Where an outer wing panel joins the centre wing of an uncrewed aircraft, a rib closes the centre wing's end. Distances are aft of the leading edge, heights from the chord line, in mm.

- Skins, 0.5 thick, are bonded to its edge. Outer face above: 21 high at 20 aft, 39 at 82, 43 at 164, 27.5 at 287, 1.6 at 410. Below: 12 to 13 deep from 24 to 107, then straight to 1.6 at 410.
- A 37 mm tube, 145 aft and 15 up, brings in the panel's bending: 1.5 kN vertically at 3.8 g.
- A 14 mm sleeve, 258 aft and 11 up.
- An electrical receptacle, 206 aft and 13 up, body 27.5 x 10.7, flange 39.1 x 12.5, lying on the outboard face.
- The spar's web ends against the inboard face, 115 aft.
- A 6 mm plywood doubler, with the same hole for the tube, is bonded to the inboard face from the web to 178 aft, and to the web's rear face. It helps to lead the tube's force into the web.
- The joint face is 6 mm outboard of the spar's end.
- Make 200 a year, as light as the load allows.

The tube's 1.5 kN governs this rib. In 6 mm plywood, even without the doubler's help, it bears with 1,500 / (37.2 × 6) = 6.7 MPa, and 6 mm also fills the space between spar and joint face. Plywood bonds to skins, tube and spar alike, and one laser cut places every hole in relation to the others, which matters because tubes and connector must all line up with the panel.

The outline lies 0.65 mm inside the skins' outer faces: the skin and a glue line. It stops 4 mm short of the trailing edge, where it is still 3 mm deep. No spar slot is cut, since the web only butts against the rib. That butt joint doesn't carry the tube's force alone: the doubler takes a share of it to the web's rear face.

The tube's hole leaves about 9 mm of wood above and 7 mm below. The connector's window, 28.8 x 11.4 mm, passes the body but not the flange.

Round holes of 25, 30 and 18 mm save weight at the nose and behind the sleeve, away from the main hole.

The model, in FreeCAD:

```python
"""End rib. The receptacle's flange lies on its outer face.

The solid's X points forward from the leading edge, so distances aft are negative; its Y points up from the chord line.
"""

import math
import FreeCAD as App
import Part
from FreeCAD import Vector

WING_WALL = 0.5
PLY_THICK = 6
BOND = 0.15          # glue line
PLAY = 0.2           # in slots and round tabs
WING_UPPER = ((0.002, 0.045), (0.14, 0.125), 0.40, 0.70, 0.21)
WING_LOWER = ((0.001, 0.02), (0.035, 0.035), 0.12, 0.26, 0.035)
EDGE_SHARE = 0.004   # half the trailing edge
CHORD = 410
MAIN_TUBE_AT = (-145, 15)
MAIN_SLEEVE_D = 37
REAR_TUBE_AT = (-258, 11)
REAR_SLEEVE_D = 14
LOOM_Y = -206
LOOM_Z = 13
DSUB_CUT = (28.8, 11.4)


def flank_point(flank, chord, t, inset=0):
    """A flank's curved nose at t from 0 to 1, as (distance aft, height)."""
    first, second, crest, straight, slope = flank
    handles = [(0, 0), first, second, *((s, EDGE_SHARE + slope * (1 - s)) for s in (crest, straight))]
    while len(handles) > 2:
        handles = [(a[0] + t * (b[0] - a[0]), a[1] + t * (b[1] - a[1])) for a, b in zip(handles, handles[1:])]
    (s0, h0), (s1, h1) = handles
    run = math.hypot(s1 - s0, h1 - h0)
    return chord * (s0 + t * (s1 - s0)) + inset * (h1 - h0) / run, chord * (h0 + t * (h1 - h0)) - inset * (s1 - s0) / run


def flank_height(flank, chord, aft, inset=0):
    s, h = flank_point(flank, chord, 1, inset)
    if aft >= s:
        return h - flank[4] * (aft - s)
    low, high = 0, 1
    for _ in range(32):
        t = (low + high) / 2
        low, high = (t, high) if flank_point(flank, chord, t, inset)[0] < aft else (low, t)
    return flank_point(flank, chord, low, inset)[1]


def flank_curve(flank, chord, inset, put, nose):
    """The nose as a smooth cubic spline; put turns (aft, height) into a point. nose: where it starts and meets the other flank."""
    at = lambda t: put(*flank_point(flank, chord, t, inset))
    steps = [k / 10 for k in range(11)]
    points = [nose, *map(at, steps[1:])]
    ways = [(at(t + 0.0001) - at(t - 0.0001)) * 5000 for t in (0, 1)]
    # slopes per step, such that the curvature is continuous at each inner point
    slopes = [ways[0] * 0.1] + [Vector()] * 9 + [ways[1] * 0.1]
    for _ in range(40):
        for i in range(1, 10):
            slopes[i] = ((points[i + 1] - points[i - 1]) * 3 - slopes[i - 1] - slopes[i + 1]) * 0.25
    poles = [points[0]]
    for i in range(10):
        poles += [points[i] + slopes[i] * (1 / 3), points[i + 1] - slopes[i + 1] * (1 / 3)]
    poles.append(points[-1])
    curve = Part.BSplineCurve()
    curve.buildFromPolesMultsKnots(poles, [4] + [2] * 9 + [4], steps, False, 3)
    return curve.toShape()


def outline(chord, inset, put):
    """A whole section, cut square where it gets too thin."""
    flanks = ((1, WING_UPPER), (-1, WING_LOWER))
    curves = [flank_curve(flank, chord, inset, lambda aft, h: put(aft, s * h), put(inset, 0)) for s, flank in flanks]
    thin = max((2 * inset + 2 - 2 * EDGE_SHARE * chord) / (WING_UPPER[4] + WING_LOWER[4]), 4)
    end = chord - thin
    tail = [put(end, s * flank_height(flank, chord, end, inset)) for s, flank in flanks]
    crests = []
    for s, flank in flanks:
        aft, h = flank_point(flank, chord, 1, inset)
        crests.append(put(aft, s * h))
    lines = Part.makePolygon([crests[0], *tail, crests[1]]).Edges
    return Part.Wire([curves[0], *lines, curves[1]])


MAIN_HOLE = (*MAIN_TUBE_AT, MAIN_SLEEVE_D + PLAY)
REAR_HOLE = (*REAR_TUBE_AT, REAR_SLEEVE_D + PLAY)


def light_holes(chord, *shares):
    """Lightening holes, midway between the skins."""
    holes = []
    for share in shares:
        top = flank_height(WING_UPPER, chord, share * chord)
        bottom = -flank_height(WING_LOWER, chord, share * chord)
        holes.append((-share * chord, (top + bottom) / 2, round(0.58 * (top - bottom))))
    return holes


t = PLY_THICK
holes = [*light_holes(CHORD, 0.1, 0.2, 0.73), MAIN_HOLE, REAR_HOLE]
cutout = DSUB_CUT

section = outline(CHORD, WING_WALL + BOND, lambda aft, h: Vector(-aft, h, -t / 2))
rib = Part.Face(section).extrude(Vector(0, 0, t))

cuts = [Part.makeCylinder(d / 2, t + 2, Vector(y, z, -t / 2 - 1)) for y, z, d in holes]
cuts.append(Part.makeBox(cutout[0], cutout[1], t + 2, Vector(LOOM_Y - cutout[0] / 2, LOOM_Z - cutout[1] / 2, -t / 2 - 1)))

result = rib.cut(cuts)
Part.show(result)
```
